Four of these posts hold up the top plate of a quadcopter, which carries the battery.

- Free height between the plate below and the plate above: 18 mm.
- An M3 screw enters from each end, 5 mm deep below and 5.5 mm deep above.
- A printed ring 3 mm high presses onto the foot of two of the posts and needs a 6 mm round there.
- Load: 18.5 N downward on the whole top plate at full thrust, and crashes.
- Every gram counts, as the machine flies.
- 2,000 a year; one design for all four places, fitted either way up.

A round post with a thread in each end is a plain turning job, in aluminium 6061 for its low mass.

The length is 18 mm. Both ends are 6 mm across for 4 mm, which gives the 3 mm ring its full seat whichever way up the post is fitted. Between them the post tapers to a 4.6 mm waist, which saves about a quarter of a gram.

The M3 threads are 7 mm deep, so neither screw bottoms. They run 1.5 mm into the waist and leave a 0.8 mm wall there. That ring has π/4 × (4.6² − 3²) = 9.5 mm² of metal; even the whole 18.5 N on one post is only 2 MPa. A 2.5 mm bore runs right through. The outer edges have 0.3 mm chamfers.

CAD program (build123d, mm):

```python
"""Short standoff."""

from build123d import *

ARM_T = 5
PLATE_T = 2
TALL_STANDOFF = 25
SHORT_STANDOFF = TALL_STANDOFF - ARM_T - PLATE_T
STANDOFF_D, STANDOFF_WAIST, STANDOFF_END, STANDOFF_TAPER, STANDOFF_THREAD, STANDOFF_CHAMFER = 6, 4.6, 4, 1.5, 7, 0.3
M3 = 3
M3_CORE = 2.5


def standoff_profile(length):
    """Radius and height along the outside."""
    r, waist, c = STANDOFF_D / 2, STANDOFF_WAIST / 2, STANDOFF_CHAMFER
    lower = [(r - c, 0), (r, c), (r, STANDOFF_END), (waist, STANDOFF_END + STANDOFF_TAPER)]
    return lower + [(x, length - z) for x, z in reversed(lower)]


length = SHORT_STANDOFF

with BuildPart() as post:
    with BuildSketch(Plane.XZ):
        Polygon((M3_CORE / 2, 0), *standoff_profile(length), (M3_CORE / 2, length), align=None)
    revolve(axis=Axis.Z)
    with Locations(Plane.XY.offset(length), Plane.YX):
        CounterSinkHole(M3 / 2, M3 / 2 + 0.2, STANDOFF_THREAD, counter_sink_angle=90)

result = post.part
```
